A levitated pump rotor that loses power drops into a ball bearing on top of a fixed column. Design the bearing's holder. Datum: the column's top face.

- Column: aluminium, 100 mm bore, 124 mm outside, six M4 threads on a 113 mm circle.
- Bearing: steel rings, 50 x 72 x 12 mm, lower face level with the datum. A flat plate keeps it down: six M3 on an 83 mm circle.
- Shaft: 49.7 mm, so 0.15 mm of play a side. It must land before it closes the 0.4 mm magnet gaps.
- Below: a sensor board on three M3 screws, 84 mm circle, each midway between two of the column's threads, its spacers starting 3 mm below the datum.
- Around: the spinning rotor's bore, 130 mm up to 13 mm high, narrowing to 100 mm at 25 mm.
- Load: 98 N sideways, plus the shock of landing at 25,000 rpm.
- Vacuum and nitrogen; 1,500 a year.

The bearing has to catch the shaft before any magnet pole does, so its seat must be concentric with the column. A 3 mm spigot of 99.96 mm diameter centres the cap in the 100 mm bore and gives away only 0.02 mm of the 0.15 mm play. Spigot and bearing seat are turned to run true to each other.

Stainless steel 304 needs no plating here. As it warms, it also opens round the steel bearing only about half as much as aluminium would.

The 72 mm seat is 12 mm deep, so the bearing ends flush and the plate lies flat on it. A lip of 66 mm bore carries the outer ring.

The flange is 6 mm thick and as wide as the column, with six 4.5 mm holes. Only the middle, out to 94 mm diameter, rises to 12 mm, so the screw heads stay below the rotor's taper. Three M3 threads underneath carry the sensor board.

CAD program (CadQuery, mm):

```python
"""Bearing cap."""

from math import radians, tan
import cadquery as cq

THREADS = {3: (0.5, 2.5)}  # pitch, core


def tapped(size, length):
    """Tapped hole with its drill point, going down from the origin."""
    pitch, core = THREADS[size]
    depth = length + 3 * pitch
    return (
        cq.Workplane("XZ")
        .polyline([
            (0, 0), (size / 2, 0), (size / 2, -length), (core / 2, -length),
            (core / 2, -depth), (0, -depth - core / 2 / tan(radians(140 / 2))),
        ])
        .close()
        .revolve()
        .val()
    )


STEP = 3
COLUMN_R = 62
CORE_R = 50
TOP_BEARING = (25, 36, 12)
CAP_T = 6
POST_R = 42
END_SCREWS = (6, 56.5)
TOP_RETAINER = (6, 41.5)
CAP = [(33, -STEP), (CORE_R - 0.02, -STEP), (CORE_R - 0.02, 0), (COLUMN_R, 0), (COLUMN_R, CAP_T), (47, CAP_T), (47, TOP_BEARING[2]),
       (TOP_BEARING[1], TOP_BEARING[2]), (TOP_BEARING[1], 0), (33, 0)]
INSIDE_CORNERS = [(CORE_R - 0.02, 0), (47, CAP_T), (TOP_BEARING[1], 0)]


def is_outside_corner(edge):
    r, z = edge.radius(), edge.Center().z
    return all(abs(r - a) > 0.01 or abs(z - b) > 0.01 for a, b in INSIDE_CORNERS)


# Square outside corners are broken by 0.4
piece = (
    cq.Workplane("XZ")
    .polyline(CAP)
    .close()
    .revolve()
    .edges("%CIRCLE")
    .filter(is_outside_corner)
    .chamfer(0.4)
)

end_screws = (
    cq.Workplane("XY", origin=(0, 0, -1))
    .polarArray(END_SCREWS[1], 30, 360, END_SCREWS[0])
    .circle(4.5 / 2)
    .extrude(CAP_T + 2)
)

tap = tapped(3, 6)
retainer_screws = (
    cq.Workplane("XY", origin=(0, 0, TOP_BEARING[2]))
    .polarArray(TOP_RETAINER[1], 30, 360, TOP_RETAINER[0])
    .eachpoint(lambda loc: tap.moved(loc))
)
post_screws = (
    cq.Workplane(cq.Plane(origin=(0, 0, -STEP), xDir=(1, 0, 0), normal=(0, 0, -1)))
    .polarArray(POST_R, 0, 360, 3)
    .eachpoint(lambda loc: tap.moved(loc))
)

result = piece.cut(end_screws).cut(retainer_screws).cut(post_screws)
```
